Two parallel arms hold a control console out from the painted steel front wall of a machine's pedestal. Design one arm that serves on both sides.

- Datum: the wall's front face, and the horizontal plane on which the console's floor rests.
- Wall: 6 mm S235. Behind it a 12 mm rib lies 28 to 40 mm below the datum plane. The wall ends 2 mm above that plane, where it is welded to the underside of a level 14 mm seat plate.
- Console floor: 4 mm steel, with 9 mm holes over each arm at 270 and 390 mm from the wall.
- Worst load on one arm: 360 N of console weight at 350 mm, plus 650 N at 460 mm when an operator leans on the desk's corner.
- The console must come off with its screws reached from above.
- The machine starts and stops all day at up to 12 m/min.
- 120 arms a year.

At the wall the load adds up to 360 × 0.35 + 650 × 0.46 = 425 N m. A flat bar on edge, 25 by 40 mm, has 6,667 mm³ of section modulus and so sees 64 MPa. That is low for S235, which leaves room for the shaking of each start.

The 40 mm height also places the bar's lower edge level with the underside of the rib behind the wall. The arm presses hardest there, and the rib takes it in place of the 6 mm sheet. The upper edge pulls just as hard, and there the seat plate, 2 mm above it, holds the sheet.

The bar is 410 mm long, 20 mm past the outer screw. Two M8 threads, 18 mm deep, open upward at 270 and 390 mm, so the console is bolted down from inside.

Sawn bar needs no other shaping. It is welded to the wall first and tapped afterwards, so weld distortion does not move the threads.

CAD program (CadQuery, mm):

```python
"""Console arm."""

import cadquery as cq

STRUT_W = 25
STRUT_H = 40
CONSOLE_ARM_L = 410
CONSOLE_BOLTS = (270, 390)

length = CONSOLE_ARM_L
taps = [(8, y) for y in CONSOLE_BOLTS]

arm = cq.Workplane("XY", origin=(0, 0, -STRUT_H)).box(
    STRUT_W, length, STRUT_H, centered=(True, False, False)
)
for thread, y in taps:
    arm = (
        arm.faces(">Z")
        .workplane(origin=(0, 0, 0))
        .pushPoints([(0, y)])
        .hole(thread, 2 * thread + 2)
    )

result = arm
```
